A toy robot wears a headset, and this is the strap over its head. It is laid on after the head is closed; the two earpieces are then pressed on over its ends. Sizes in mm from the ear axis at the head's centre plane, x rearward, z up.

- Head below it: crown at z 20.5, falling to 19.8 at x 7.2, rounding over at y ±31.3, z 16.5, then from z 14.3 down sides at y ±33.0.
- Each earpiece has a notch from x −5.95 to 7.35, open upward from z 12.6 and 1.25 deep from its inner face at y ±33.8. Behind the notch is a hollow, closed above by the earpiece's rim at a radius of 16 from the ear axis.
- A child will tug it upward; it must not come off while the earpieces are on.
- It must lie close to the head without rattling.
- Make 60,000 a year, coloured right through.

The notches leave 13.3 mm of width and 1.25 mm of depth, so the strap is 13 mm wide and 1.2 mm thick. ABS, moulded in colour, is springy enough at that thickness to be laid over the head.

Its inner face follows the dome from front to rear, but is moulded 0.85 to 0.95 mm below it at the crown, and comes down the sides at y 33.2, 0.2 mm off the head.

A plain end would pull straight up out of the notch. Each end therefore turns outward in a foot that stands out 1.7 mm. The foot lies in the earpiece's hollow, just under its rim, so an upward tug pulls against the rim. No screw or snap of its own is needed.

A strap moulded to clear the crown by up to 0.15 mm would rattle: nothing would press it to the head, and it would have 0.15 mm of play fore and aft and 0.2 mm sideways. Its crown is therefore moulded 1 mm lower than that, and its ends are held down while the earpieces are pressed on. Less the 0.15 mm to spare at the crown and at most 0.2 mm between foot and rim, that leaves the strap bowed over the head by at least 0.65 mm, which presses it down with about 0.5 N, over thirty times its weight. Should creep take half of that in time, some fifteen times its weight remains.

With sides at y 33.5 and feet of 1.2 mm, a tug could draw each end in by 0.5 mm, which would leave only 0.3 mm of the foot under the rim. From y 33.2 the bow draws the sides almost onto the head, and feet of 1.7 mm keep 0.8 mm under the rim even with the sides against the head.

The mould opens across the strap's width. That makes the arch and both feet without slides, and the ends spread by 0.15 mm over the 13 mm for release.

CAD program (CadQuery, mm):

```python
"""Headband. The ear axis, the brief's datum, lies at x 4.3, z 134 here."""

import math
import cadquery as cq

DOME = [(-23, 153.6, 151.4), (-11, 154.5, 151.4), (0, 154.5, 151.1), (12, 153.8, 150.6), (23, 152.8, 149.6), (35, 151, 148)]  # x, crown, edge
EAR_FOOT = 33.8
BAND_X, BAND_T, BAND_END_Z, BAND_TAPER = (-1.5, 11.5), 1.2, 147, 0.15
BAND_BOW, BAND_FOOT = 1, 1.7  # the crown is moulded this much lower, so that the fitted strap is bowed over the head; how far a foot stands out


def rounded(before, corner, after, radius):
    """The start, middle and end of the arc that rounds a corner."""
    at = cq.Vector(*corner)
    back, on = cq.Vector(*before) - at, cq.Vector(*after) - at
    half = back.getAngle(on) / 2
    cut = min(radius / math.tan(half), 0.47 * back.Length, 0.47 * on.Length)
    middle = (back.normalized() + on.normalized()).normalized() * (cut * (1 - math.sin(half)) / math.cos(half))
    arc = [at + back.normalized() * cut, at + middle, at + on.normalized() * cut]
    return [(p.x, p.y) for p in arc]


def height(curve, x):
    """Where a chain of (x, z) points passes x."""
    a, b = next((a, b) for a, b in zip(curve, curve[1:]) if min(a[0], b[0]) <= x <= max(a[0], b[0]))
    return a[1] + (b[1] - a[1]) * (x - a[0]) / (b[0] - a[0])


def band_section(x, spread):
    """The closed wire of the strap's section at x, symmetric about y = 0."""
    crown = height([(x, crown) for x, crown, _ in DOME], x) + 0.15 - BAND_BOW
    edge = height([(x, edge) for x, _, edge in DOME], x) - 0.2
    y, t = EAR_FOOT - 0.6 + spread, BAND_T
    outside, foot = y + t, y + t + BAND_FOOT
    bottom, top = BAND_END_Z - spread, BAND_END_Z + 1.1 + spread

    a, b, c = rounded((0, crown), (y, edge - 0.2), (y, bottom), 3)
    d, e, f = rounded((outside, top), (outside, edge + t - 0.3), (0, crown + t), 3 + t)

    return (
        cq.Workplane("YZ", origin=(x, 0, 0))
        .moveTo(*a)
        .threePointArc(b, c)
        .lineTo(y, bottom)
        .lineTo(foot, bottom)
        .lineTo(foot, top)
        .lineTo(outside, top)
        .lineTo(*d)
        .threePointArc(e, f)
        .threePointArc((0, crown + t), (-f[0], f[1]))
        .threePointArc((-e[0], e[1]), (-d[0], d[1]))
        .lineTo(-outside, top)
        .lineTo(-foot, top)
        .lineTo(-foot, bottom)
        .lineTo(-y, bottom)
        .lineTo(-c[0], c[1])
        .threePointArc((-b[0], b[1]), (-a[0], a[1]))
        .threePointArc((0, crown), a)
        .close()
        .val()
    )


band = cq.Solid.makeLoft([band_section(BAND_X[0], BAND_TAPER), band_section(BAND_X[1], 0)], True)

result = cq.Workplane(obj=band)
```
